The hand drive of a laboratory evaporator can take a motor as an option. Without one, its mounting on the front plate stands open. Design what closes it.

- Mounting: a 12 mm hole, with four M4 threads round it on a 27 mm square, through a 9.5 mm plate.
- The plate's top edge is 19 mm above the hole's centre.
- A handwheel turns in front. Its 19 mm hub has its axis 28.5 mm below the hole's centre and ends 2.5 mm off the plate. Its disc is 50.8 mm across and 21 mm off the plate. One set screw in the hub holds the wheel on its shaft.
- Keep dirt out of the screw drive behind. There is no other load.
- The user must be able to take it off with a hand tool to fit a motor.
- Indoor air, with a bake at 230 °C now and then.
- Quantity: 40 a year.

This is a flat lid, so it is laser-cut from sheet and tumbled to take off the sharp edges. Stainless steel needs no coating in indoor air and bears the bake.

The 38 mm square follows from the screws. Their centres lie 5.5 mm from the edges, so a 7.6 mm button head still has 1.7 mm of sheet outside it. The same size brings the upper edge level with the plate's top edge. Four 4.5 mm holes give the M4 screws clearance, and there is no hole in the middle.

At 1.5 mm thick the sheet stays 1 mm behind the end of the handwheel's hub. The screw heads add 2.2 mm and stand 3.7 mm off the plate, far behind the disc at 21 mm. The two lower screws lie 20.2 mm from the wheel's axis, so the disc covers them, and the 17.3 mm in front of their heads is too little for a straight driver. To take the lid off, the user first loosens the hub's set screw and draws off the wheel; a hex key then reaches all four screws.

The model, in CadQuery:

```python
"""Motor blank."""

import cadquery as cq

CLEAR = {3: 3.4, 4: 4.5, 5: 5.5, 6: 6.6}
SIDES = (-1, 1)
SHEET = 1.5
BLANK, BLANK_HOLES = 38, [(s * 13.5, t * 13.5) for s in SIDES for t in SIDES]

result = (
    cq.Workplane("XY")
    .rect(BLANK, BLANK)
    .pushPoints(BLANK_HOLES)
    .circle(CLEAR[4] / 2)
    .extrude(SHEET)
)
```
